This V-0 piece carries the five contacts of a watertight plug, 100,000 a year; from its mouth it enters a socket for 45 mm, 63.4 mm outside and at least 55.6 mm inside, with a 6 mm wide key reaching 37.4 mm radius. Contacts on a 30.3 mm circle at 72° have 6.8 mm shanks (earth 8.8 mm), barbed by 0.3 mm at 47.4 mm, and 10 mm barrels from 60 to 78 mm with 6 mm screw heads outward; each takes 100 N rearward. A 2.5 mm gasket of 61.6 mm bore lies from 44.5 mm, a ring's 71 mm lip turns from 49.6 to 51.8 mm, and a rear body of 67 mm bore locks on from 52 mm by an 18° twist with a 4.6 mm latch at 55.1 mm, pulls 150 N, and seals on a 57 × 2.5 mm O-ring in its 63.1 mm bore at 61.3 mm.

The piece insulates, guides and seals, so it is moulded as one in flame-retardant PA6. Two mould halves split through the key free the shroud's bands, the bead that keeps the gasket on and the three locking lugs.

- **Shroud:** 0.6° of draft opens the bore from 55.6 mm at the floor to 56.5 mm at the mouth.
- **Contact seats:** the wall is 3 mm thick, with a tower behind it for each contact. A lip in each bore catches the barb and takes the 100 N. Channels 6.4 to 6.8 mm wide guide the screw heads and set the contact's angle.
- **O-ring:** it sits on a 59 mm step, which stretches it 3.5% and thins its cord to 2.46 mm; the 63.1 mm bore then squeezes it 17%. One core forms the step, so no split line crosses it.
- **Lugs:** each has a 1-in-3 ramp at its leading end, so the twist draws the O-ring into place.

The part in build123d (millimetres):

```python
"""Front housing."""

from functools import cache
from math import radians, tan
from build123d import *

DRAFT = 0.6
PLAY = 0.2
FAR = 40  # beyond every lug and rib
SHROUD_R, SHROUD_BORE_R, FLOOR_Z = 31.7, 27.8, 45
PIN_CIRCLE_R, POLES, EARTH_ANGLE = 15.15, 5, 270
PHASE_D, EARTH_D, KEY_W = 6, 8, 6
GASKET_T = 2.5
GASKET_SQUEEZE = 0.2
GASKET_Z = FLOOR_Z - GASKET_T * GASKET_SQUEEZE
KEY_R, KEY_WEB, KEY_POCKET = 37.4, 2.4, 5.7
WAIST_R, BAND_Z, ROOT_BAND_Z = 30.8, 9.3, 39
FLANGE_R, LOBE_R, LOBE_TIP_R = 38.5, 7.5, 43
FLANGE_T = 2.5
FLANGE_CONE = 2
FLANGE_Z = GASKET_Z + GASKET_T
FLOOR_T, RIB_T, TOWER_R, TOWER_W, TOWER_Z, TOWER_REACH, TIE_Z = 3, 1.5, 7, 10.4, 79, 26.6, 58
SHANK_STEP = 0.8
PRESS = 0.08
BARB_H = 0.3
BARB_Z = 47.4
BARB_GROOVE_W = 2.2
BARREL_D = 10
BARREL_Z = 60
HEAD_D = 6
SPIGOT_R = 33.3
SPIGOT_BORE_R = 27.4
SPIGOT_Z = 58.1
SPIGOT_END_Z = 63.7
ORING_CORD = 2.5
ORING_SQUEEZE = 0.18
STEP_R = 29.5
STEP_Z = 60
LUG_R = 35.2
LUG_Z = 55.7
LUG_T = 2.3
RAMP_L = 3
RAMP_H = 1
LUG_SPANS = [(0, FAR, -8.6, 0.6), (-9, 0, 0, FAR), (-FAR, 0, -24.5, -17.3)]  # x and y ranges; uneven, so the rear body fits one way only
ORING_SEAT_R = STEP_R + ORING_CORD * (1 - ORING_SQUEEZE)
LATCH_Z = 55.1
LATCH_W = 4.6
LATCH_FLOOR_R = 28.4
POCKET_WALL = 2.2
CATCH_Y = 13
CATCH_PLAY = 0.4
FOOT_X, FOOT_Y, FOOT_T = -21.5, -13, 2.4
LIP_R, LIP_T, JOURNAL_YS = 35.5, 2.2, (-24, -12, 0, 12, 24)
LIP_Z = FLANGE_Z + FLANGE_T + 0.1


def lean(length):
    """What a drafted wall gives over its length."""
    return length * tan(radians(DRAFT))


def outline(points, plane=Plane.XZ):
    """A closed outline; a third number rounds its corner."""
    with BuildSketch() as sketch:
        with BuildLine():
            Polyline([p[:2] for p in points], close=True)
        make_face()
        for u, v, radius in (p for p in points if len(p) == 3):
            fillet(sketch.vertices().sort_by_distance((u, v, 0))[0], radius)
    return plane * sketch.face()


def band(inner, outer, spans):
    """The parts of a ring that lie within ranges of x and y."""
    with BuildSketch() as sketch:
        for x0, x1, y0, y1 in spans:
            with Locations((x0, y0)):
                Rectangle(x1 - x0, y1 - y0, align=Align.MIN)
        Circle(outer, mode=Mode.INTERSECT)
        Circle(inner, mode=Mode.SUBTRACT)
    return sketch.sketch


def flange_outline():
    """Round, with a lobe that covers the keyway of the socket."""
    with BuildSketch() as sketch:
        Circle(FLANGE_R)
        with Locations((0, LOBE_R - LOBE_TIP_R)):
            Circle(LOBE_R)
    return sketch.sketch


def key_outline(grow=0):
    with BuildSketch() as sketch:
        with Locations((0, KEY_W - KEY_R)):
            SlotOverall(2 * (KEY_W + grow), KEY_W + 2 * grow, rotation=90)
        Circle(WAIST_R - 1, mode=Mode.SUBTRACT)
    return sketch.sketch


POLE_PLACES = [Rot(Z=EARTH_ANGLE + k * 360 / POLES) * Pos(PIN_CIRCLE_R, 0) for k in range(POLES)]


def flange_disc():
    """Both faces of the flange are drafted."""
    thin, back = (LOBE_TIP_R + 1 - WAIST_R) * tan(radians(FLANGE_CONE)), FLANGE_Z + FLANGE_T
    section = outline([(WAIST_R, FLANGE_Z), (LOBE_TIP_R + 1, FLANGE_Z + thin), (LOBE_TIP_R + 1, back - thin), (WAIST_R, back)])
    return revolve(section, Axis.Z, mode=Mode.PRIVATE)


def tower(pin_d):
    # The wall round one terminal; the heads of its screws run in a channel, which sets the pin's angle as it is pressed in
    back = FLOOR_Z + FLOOR_T
    with BuildPart() as part:
        with BuildSketch(Plane.XY.offset(back)):
            Rectangle(TOWER_REACH, TOWER_W, align=(Align.MIN, Align.CENTER))
            with Locations((-PIN_CIRCLE_R, 0)):
                Circle(TOWER_REACH, mode=Mode.INTERSECT)
            Circle(TOWER_R)
        extrude(amount=TOWER_Z - back, taper=DRAFT)
        with BuildSketch(Plane.XY.offset(back)):
            Rectangle(SPIGOT_BORE_R + 1 - PIN_CIRCLE_R, TOWER_W, align=(Align.MIN, Align.CENTER))
        extrude(amount=TIE_Z - back, taper=DRAFT)
        with BuildSketch(Plane.XY.offset(TOWER_Z)):
            Circle(BARREL_D / 2 + 0.1 + lean(TOWER_Z - BARREL_Z))
            Rectangle(PIN_CIRCLE_R, HEAD_D + 2 * (PLAY + lean(TOWER_Z - BARREL_Z)), align=(Align.MIN, Align.CENTER))
        extrude(amount=BARREL_Z - TOWER_Z, taper=DRAFT, mode=Mode.SUBTRACT)
        with BuildSketch(Plane.XY.offset(BARREL_Z)):
            with Locations((pin_d / 2 + FLOOR_T, 0)):
                Rectangle(PIN_CIRCLE_R, HEAD_D + 2 * PLAY, align=(Align.MIN, Align.CENTER))
        extrude(amount=back - BARREL_Z, taper=DRAFT, mode=Mode.SUBTRACT)
    return part.part


def pin_bore(pin_d):
    # From the front: room for the barb, the lip that snaps in behind it, and the press seat of the shank
    shank, end = (pin_d + SHANK_STEP) / 2, BARB_Z + BARB_GROOVE_W
    seat, lip = shank - PRESS / 2, shank - BARB_H
    return outline([
        (0, FLOOR_Z), (shank + 0.1, FLOOR_Z), (shank + 0.05, BARB_Z + 0.05), (lip, BARB_Z + 0.05), (lip, end - 0.8), (seat, end - 0.1),
        (seat, BARREL_Z - 0.5), (shank + 0.15, BARREL_Z), (0, BARREL_Z),
    ])


def lugs():
    # The leading end of each is a ramp, so the twist draws the O-ring into its seat
    with BuildPart() as part:
        for span in LUG_SPANS:
            front = extrude(Pos(Z=LUG_Z) * band(SPIGOT_R - 1, LUG_R, [span]), LUG_T).faces().sort_by(Axis.Z)[0]
            leading = max(front.edges().filter_by(GeomType.LINE), key=lambda e: front.center().cross(e.center()).Z)
            chamfer(leading, RAMP_L, RAMP_H, reference=front)
    return part.part


@cache
def make_front_housing():
    back, step = FLOOR_Z + FLOOR_T, SHROUD_R - WAIST_R
    with BuildPart() as part:
        revolve(outline([
            (SHROUD_BORE_R + lean(FLOOR_Z), 0, 0.3), (SHROUD_R, 0, 0.4), (SHROUD_R, BAND_Z), (WAIST_R, BAND_Z + step),
            (WAIST_R, ROOT_BAND_Z - step / 2), (SHROUD_R, ROOT_BAND_Z), (SHROUD_R, GASKET_Z - step / 2), (WAIST_R, GASKET_Z),
            # Spigot; the O-ring sits on a step at its end, which no split line crosses
            (WAIST_R, LUG_Z - 0.6), (SPIGOT_R, LUG_Z - PLAY), (SPIGOT_R, SPIGOT_Z), (ORING_SEAT_R + 0.45, SPIGOT_Z + 0.3), (ORING_SEAT_R - 0.15, STEP_Z),
            (STEP_R, STEP_Z), (STEP_R, SPIGOT_END_Z, 0.4), (SPIGOT_BORE_R + lean(SPIGOT_END_Z - back), SPIGOT_END_Z), (SPIGOT_BORE_R, back, 0.6), (0, back), (0, FLOOR_Z), (SHROUD_BORE_R, FLOOR_Z, 0.6),
        ]), Axis.Z)
        # Flange, and behind it the ribs that carry the ring and guide the rear body
        with BuildPart():
            extrude(Pos(Z=FLANGE_Z) * flange_outline(), FLANGE_T)
            add(flange_disc(), mode=Mode.INTERSECT)
        ribs = [(-FAR, FAR, y - RIB_T / 2, y + RIB_T / 2) for y in JOURNAL_YS] + [(-RIB_T / 2, RIB_T / 2, -FAR, FAR)]
        for r, end in [(LIP_R - PLAY, LIP_Z + LIP_T), (SPIGOT_R - 0.1, LUG_Z)]:
            extrude(Pos(Z=end) * band(WAIST_R - 0.5, r, ribs), LIP_Z - 1 - end)
        add(lugs())
        # Key, and a stub in line with it that keeps the gasket from turning
        extrude(key_outline(), BAND_Z)
        with BuildSketch(Plane.YZ.offset(KEY_WEB / 2)):
            with Locations((-SHROUD_R - 0.1, BAND_Z / 2)):
                Rectangle(KEY_W, KEY_POCKET, align=(Align.MAX, Align.CENTER))
        pocket = extrude(amount=KEY_W, taper=-DRAFT, mode=Mode.SUBTRACT)
        mirror(pocket, Plane.YZ, mode=Mode.SUBTRACT)
        extrude(Pos(Z=FLANGE_Z + 1) * key_outline(), -GASKET_T)
        # Terminal towers, tied to the spigot and by a ring rib to each other
        with BuildSketch(Plane.XY.offset(back)):
            Circle(PIN_CIRCLE_R + RIB_T / 2)
            Circle(PIN_CIRCLE_R - RIB_T / 2, mode=Mode.SUBTRACT)
            with Locations(*POLE_PLACES):
                Circle(TOWER_R - 1, mode=Mode.SUBTRACT)
        extrude(amount=TIE_Z - back, taper=DRAFT)
        for place, pin_d in zip(POLE_PLACES, [EARTH_D] + [PHASE_D] * (POLES - 1)):
            add(place * tower(pin_d))
            revolve(place * pin_bore(pin_d), Axis(place.position, (0, 0, 1)), mode=Mode.SUBTRACT)
        # Blind pocket for the latch, with a deep slot for its foot, walled off from the terminals
        low, high = FOOT_Y - FOOT_T, CATCH_Y + CATCH_PLAY
        with BuildSketch(Plane.XY.offset(back)):
            add(band(LATCH_FLOOR_R - POCKET_WALL - 0.3, LATCH_FLOOR_R, [(-FAR, 0, FOOT_Y, high + POCKET_WALL)]))
            add(band(PIN_CIRCLE_R, LATCH_FLOOR_R, [(-FAR, FOOT_X + POCKET_WALL, low - POCKET_WALL, FOOT_Y + RIB_T)]))
        extrude(amount=LATCH_Z + LATCH_W / 2 + POCKET_WALL - back, taper=DRAFT)
        with BuildPart(mode=Mode.SUBTRACT):
            with BuildSketch(Plane.YZ.offset(FOOT_X)):
                with Locations((low + FOOT_T / 2, LATCH_Z)):
                    Rectangle(high - low - FOOT_T / 2, LATCH_W + PLAY, align=(Align.MIN, Align.CENTER))
            extrude(amount=-SPIGOT_R, taper=-DRAFT)
            Cylinder(LATCH_FLOOR_R, 2 * SPIGOT_END_Z, mode=Mode.SUBTRACT)
        # The slot, and in front of it a second that cores out its boss
        for z, width in [(LATCH_Z, LATCH_W - PRESS), (LIP_Z + RIB_T / 2 + PLAY, RIB_T)]:
            with Locations((FOOT_X, FOOT_Y - FOOT_T / 2, z)):
                Box(SPIGOT_R, FOOT_T - PRESS, width, align=(Align.MAX, Align.CENTER, Align.CENTER), mode=Mode.SUBTRACT)
    return part.part


result = make_front_housing()
```
